A circular saw blade with a 30 mm bore and a plate 1.8 to 3.2 mm thick is centred and held square by this flange, whose clamping face may run out by 0.03 mm at most. It sits without play on a shaft seat of 22.022 to 22.031 mm, against a shoulder 29.95 mm across that lies 8 mm behind the blade, and faces a loose outer flange that grips the plate between 48 and 78 mm diameter and has a 1.8 mm deep hollow, at least 32 mm wide, inside that ring. The blade nut clamps the stack with about 11 kN, or 24 kN if overtightened, the blade may stall at 20 N m, and the mounting plane 42 mm below the axis must be cleared by 2 mm; 3,000 are needed a year, and the fitter has hand tools and a 2-tonne hand press.

The flange must sit without play. A sliding bore would let the blade sit off centre, so the bore is 22 H6, 0.009 to 0.031 mm tight on the seat. I estimate 9 kN at most to press it on, within the hand press.

It is turned from 42CrMo4 bar, which leaves reserve for an overtightened nut. The back is ground flat first. Lying on that back, bore, pilot and rim face are ground in one holding, so they are true to each other.

The rim matches the opposite ring, 48 to 78 mm, and the face inside is relieved by 0.5 mm so that only the rim grips. With 11 kN, friction of 0.12 and a mean radius of 31.5 mm it holds about 40 N m.

The pilot is 29.97 mm across, which leaves room for it to swell when pressed on. At 1.6 mm long it is shorter than the thinnest plate and, even with no blade fitted, stays 0.2 mm clear of the hollow's floor.

The model, in CadQuery:

```python
"""Inner flange."""

import cadquery as cq

FLANGE_D = 78
FLANGE_T = 8
FLANGE_RIM_T = 5.5
FLANGE_BACK_D = 60
RELIEF_D, RELIEF_FLOOR_D, RELIEF_DEPTH = 48, 32, 0.5  # dished, so that only the rims grip the blade
PILOT_D, PILOT_L = 29.97, 1.6  # saw bore 30, shorter than the thinnest blade; it swells 0.01 on the shaft
FLANGE_BORE = 22
EDGE_BREAK = 0.3

# Half section as (x, radius), with the gripping rim on x = 0 and the bevelled back toward -x
section = [
    (-FLANGE_T, FLANGE_BORE / 2 + EDGE_BREAK),
    (-FLANGE_T, FLANGE_BACK_D / 2),
    (-FLANGE_RIM_T, FLANGE_D / 2),
    (-EDGE_BREAK, FLANGE_D / 2),
    (0, FLANGE_D / 2 - EDGE_BREAK),
    (0, RELIEF_D / 2),
    (-RELIEF_DEPTH, RELIEF_FLOOR_D / 2),
    (-RELIEF_DEPTH, PILOT_D / 2),
    (PILOT_L - EDGE_BREAK, PILOT_D / 2),
    (PILOT_L, PILOT_D / 2 - EDGE_BREAK),
    (PILOT_L, FLANGE_BORE / 2 + EDGE_BREAK),
    (PILOT_L - EDGE_BREAK, FLANGE_BORE / 2),
    (-FLANGE_T + EDGE_BREAK, FLANGE_BORE / 2),
]

result = cq.Workplane("XY").polyline(section).close().revolve(360, (0, 0, 0), (1, 0, 0))
```
